A spraying drone needs 6,000 of these a year to join its front and rear arm sockets past a removable tank. From the beam's midpoint, the sockets' upright faces are at x = ±122 mm, 30 mm lower in front and 30 mm higher behind; at that height each sends in a level, 10 mm thick tongue to x = ±68, with 6 mm dowels at ±76 and ±114 and M6 screws at ±88 and ±102, and two 6.5 mm leads pass beside it. The tank rests 25 mm above the centre line, which rises 10.5 degrees toward the rear, at +x, and stands 14.5 mm inboard, folded arms pass 17 mm outboard, a 12 mm bush crosses the midpoint, and M3 screws hold arm clips on the flank at (±42, ±25) and (±42, ∓6), and hose clips below at -66 and 86 along the slope; each rotor lifts 284 N at x = ±529, and rain and spray reach everything.

The beam must bend little, resist twist and leave room for leads, so I choose a closed box: 25 x 50 mm with 2.5 mm walls, in 6061-T6. Its 20 mm bore takes the 10 mm tongue and leaves 10 mm for a 6.5 mm lead.

At the inner dowel the moment is 284 x 453 mm = 129 N m. With the dowel's holes taken off, the section has about 3,790 mm3, which gives 34 MPa. The dowels pull harder: 284 x 453 / 38 = 3.4 kN on the one at 114, and 3.1 kN on the one at 76. If the outer wall alone took the larger, it would bear 3,390 / (6 x 2.5) = 226 MPa, below the alloy's yield. The holes go through both walls, which brings in the whole box and lets one part serve left and right.

The tube is sawn on the 10.5 degree slope. Its ends are then milled 0.2 mm short of each socket, so the dowels alone set the joint. The dowels' holes are reamed in the same set-up, which holds their pitch. Anodising protects it.

The part in CadQuery (millimetres):

```python
"""Side beam. Its midpoint is the origin, and x runs along the beam, 10.5 degrees off the brief's level x."""

from math import cos, radians, sin, tan
import cadquery as cq

frame_slope, arm_step = 10.5, 60
beam_w = 25
beam_h = 50
beam_wall = 2.5
beam_end = 122
beam_gap = 0.2  # the beam's milled ends stand off the sockets, which the dowels alone set
tongue_bolts = (102, 88)
tongue_dowels = (114, 76)
dowel_d = 6
bonded_fit = 0.03  # a hole for a pin or tube that goes in with retaining compound
stow_x = 42
stow_screws = (-5, -36)
beam_bush_d = 12
slope = tan(radians(frame_slope))
sides = (-1, 1)
clearance = {3: 3.4, 4: 4.5, 5: 5.5, 6: 6.6}
clip_thread = 3
beam_hose_clips = (-66, 86)


def on_beam(x, z):
    """A point of the frame, taken from the beam's midpoint, in the beam's own x and z."""
    a = radians(frame_slope)
    return x * cos(a) + z * sin(a), z * cos(a) - x * sin(a)


beam_length = 2 * (beam_end - beam_gap) / cos(radians(frame_slope))
end_shift = beam_h / 2 * slope

# Rectangular tube with slanted ends
beam = (
    cq.Workplane("XZ")
    .polyline([
        (-beam_length / 2 - end_shift, -beam_h / 2),
        (beam_length / 2 - end_shift, -beam_h / 2),
        (beam_length / 2 + end_shift, beam_h / 2),
        (-beam_length / 2 + end_shift, beam_h / 2),
    ])
    .close()
    .extrude(beam_w / 2, both=True)
)
bore = (
    cq.Workplane("YZ")
    .rect(beam_w - 2 * beam_wall, beam_h - 2 * beam_wall)
    .extrude(beam_length, both=True)
)
beam = beam.cut(bore)

# Both walls are drilled, so that one beam serves on either side.
bolts = [on_beam(end * x, end * arm_step / 2) for end in sides for x in tongue_bolts]
dowels = [on_beam(end * x, end * arm_step / 2) for end in sides for x in tongue_dowels]
# For the stowage clips
stow = [on_beam(end * stow_x, end * (arm_step / 2 + z)) for end in sides for z in stow_screws]

for points, diameter in (
    (bolts, clearance[6]),
    (dowels, dowel_d + bonded_fit),
    ([(0, 0)], beam_bush_d + bonded_fit),
    (stow, clip_thread),
):
    beam = beam.cut(
        cq.Workplane("XZ").pushPoints(points).circle(diameter / 2).extrude(beam_w, both=True)
    )

# For the hose's clips, in the lower wall only
beam = beam.cut(
    cq.Workplane("XY", origin=(0, 0, -beam_h / 2))
    .pushPoints([(x, 0) for x in beam_hose_clips])
    .circle(clip_thread / 2)
    .extrude(beam_wall + 1.5)
)

result = beam
```
